We need the seal between an electronics box and its screwed lid. Rim and lid are flat, 600 × 460 mm outside with 40 mm corners; the opening in the rim is 548 × 408 with 22 mm corners. Measured from the centre, fourteen M5 screws stand at x ±80 and ±240 on the lines y = ±220, and at y 0 and ±140 on the lines x = ±290. Round each screw sits a loose steel stop, 10 mm across and 4 mm high, which sets the gap. The rim is welded, so it will not be perfectly flat. The box hangs in a damp, salty bay and is opened a few times a year; the same seal should go back in. Six a year.

The stops hold the gap at 4 mm, so the seal must be thicker and soft enough for fourteen small screws to close. I choose closed-cell EPDM foam, 6 mm thick. It closes by a third, which takes up an uneven rim without crushing the foam, so it springs back for the next closing. Closed cells do not soak up water.

The ring copies the rim: 600 × 460 outside, 548 × 408 inside, 26 mm wide. Fourteen 10 mm holes fit round the stops. Loose stops hold nothing until the screws are in, and can drop out when the lid comes off, so each must first be glued to the rim, centred on its screw hole. Then they also keep the ring in place while the lid goes on. The holes lie towards the outer edge. This leaves an unbroken band 11 mm wide inside them, and that band is the real seal: water that creeps in along a screw still has to cross it.

It is laser-cut in one piece from sheet, so there is no joint to leak, and six a year need no die.

CAD program (CadQuery, mm):

```python
"""Box gasket."""

import cadquery as cq

GASKET_T = 6
SPACER_D = 10
BOX = (560, 420, 140)
BOX_T = 3
BOX_RIM = 20

LID_SCREWS = [(x, s * (BOX[1] + BOX_RIM) / 2) for x in (-240, -80, 80, 240) for s in (-1, 1)] + [(s * (BOX[0] + BOX_RIM) / 2, y) for y in (-140, 0, 140) for s in (-1, 1)]
thickness = GASKET_T
hole_d = SPACER_D

ring = (
    cq.Workplane("XY")
    .rect(BOX[0] + 2 * BOX_RIM, BOX[1] + 2 * BOX_RIM)
    .extrude(thickness)
    .edges("|Z")
    .fillet(40)
)
opening = (
    cq.Workplane("XY")
    .rect(BOX[0] - 2 * BOX_T - 6, BOX[1] - 2 * BOX_T - 6)
    .extrude(thickness)
    .edges("|Z")
    .fillet(22)
)
screw_holes = cq.Workplane("XY").pushPoints(LID_SCREWS).circle(hole_d / 2).extrude(thickness)

result = ring.cut(opening).cut(screw_holes)
```
